A hose and cable carrier comes down from a robot's arm to its gripper, and its end clamp needs something to stand on. The gripper has two parallel beams, 45 mm wide, with their centrelines 236 mm apart. Each has a groove along the middle of its top that takes M8 slot nuts anywhere. Zero is midway between the beams, with x across them. The clamp's centre is at x = -42 mm. Its foot is 104 x 32 mm, with its long side turned 75° from x, and has two M8 threads from below, 84 mm apart on that long side. The carrier's centre is 76 mm above the foot. It tugs with up to 300 N in any direction, thousands of times a day. Dry, dusty hall; 1,000 needed yearly.

The simplest bridge is a flat plate across both beams, 281 mm long, so it ends level with their outer sides. The turned foot needs 109 mm along the beams, and the plate is 110 mm wide to carry all of it.

Four 9 mm holes at x = ±118 and y = ±35 mm meet the grooves. Two screws per beam keep the plate from twisting under a sideways tug. Two more 9 mm holes take the clamp's screws from below, where the gap between the beams leaves room for their heads.

A 300 N tug gives at most about 15.5 N m from its push and as much from its height. At 7.94 mm thick, less one hole, that is 29 MPa, low enough for endless repeats. S235 is laser-cut, tumbled and zinc-plated, as paint would wear under the clamp.

CAD program (build123d, mm):

```python
"""Clamp bridge."""

import math
from typing import NamedTuple
from build123d import *

PITCH = {3: 0.5, 4: 0.7, 5: 0.8, 6: 1, 8: 1.25, 10: 1.5, 12: 1.75, 16: 2, 20: 2.5, 24: 3}
CLEARANCE = {3: 3.4, 4: 4.5, 5: 5.5, 6: 6.6, 8: 9, 10: 11, 12: 13.5, 16: 17.5, 20: 22}  # ISO 273, medium
STRAP = 7.94


def grid(xs, ys):
    return tuple((x, y) for y in ys for x in xs)


def both(size):
    return -size, size


class Bolts(NamedTuple):
    """A set of screws: at lies on the joint face with z toward the heads, which bear grip above it."""
    at: Location
    spots: tuple
    m: int
    grip: float
    length: float
    sink: float = 0  # depth of the counterbore
    through: float = 0  # thickness of the tapped piece, if it is tapped right through
    fine: float = 0  # the pitch, if it isn't coarse
    lead_in: bool = False  # at the counterbore's mouth

    def moved(self, frame):
        return self._replace(at=frame * self.at)

    def places(self, *frames, lift=0):
        return [frame * self.at * Pos(x, y, self.grip + lift) for frame in frames or [Location()] for x, y in self.spots]

    @property
    def pitch(self):
        return self.fine or PITCH[self.m]

    @property
    def tap_depth(self):
        return self.through or math.ceil(self.length - self.grip + 1.5 * self.pitch)

    @property
    def drill_depth(self):
        return self.through or self.tap_depth + math.ceil(2 * self.pitch)


FLIP = Rot(180, 0, 0)
BEAM_CELL = 45
BEAM_X = 118
RING_BOLTS = Bolts(Location(), grid(both(42), (0,)), 8, STRAP, 25).moved(FLIP)
BRIDGE_SIZE = (2 * BEAM_X + BEAM_CELL, 110)
BRIDGE_BOLTS = Bolts(Location(), grid(both(BEAM_X), both(35)), 8, STRAP, 20)
GRIPPER_RING_ON_BRIDGE = Pos(-42, 0, STRAP) * Rot(0, 0, 75)


def plate(size, corner, thick, *bolt_sets, holes=()):
    """A flat cut piece on z = 0, with clearance holes and further holes (x, y, diameter)."""
    with BuildPart() as piece:
        with BuildSketch():
            RectangleRounded(*size, corner) if corner else Rectangle(*size)
            for x, y, d in (*holes, *((x, y, CLEARANCE[bolts.m]) for bolts in bolt_sets for x, y in bolts.spots)):
                with Locations((x, y)):
                    Circle(d / 2, mode=Mode.SUBTRACT)
        extrude(amount=thick)
    return piece.part


def tapped_holes(bolts, *frames):
    return tuple((place.position.X, place.position.Y, bolts.m) for place in bolts.places(*frames))


def ring_holes(at):
    return [(x, y, CLEARANCE[m]) for x, y, m in tapped_holes(RING_BOLTS, at)]


result = plate(BRIDGE_SIZE, 6, STRAP, BRIDGE_BOLTS, holes=ring_holes(GRIPPER_RING_ON_BRIDGE))
```
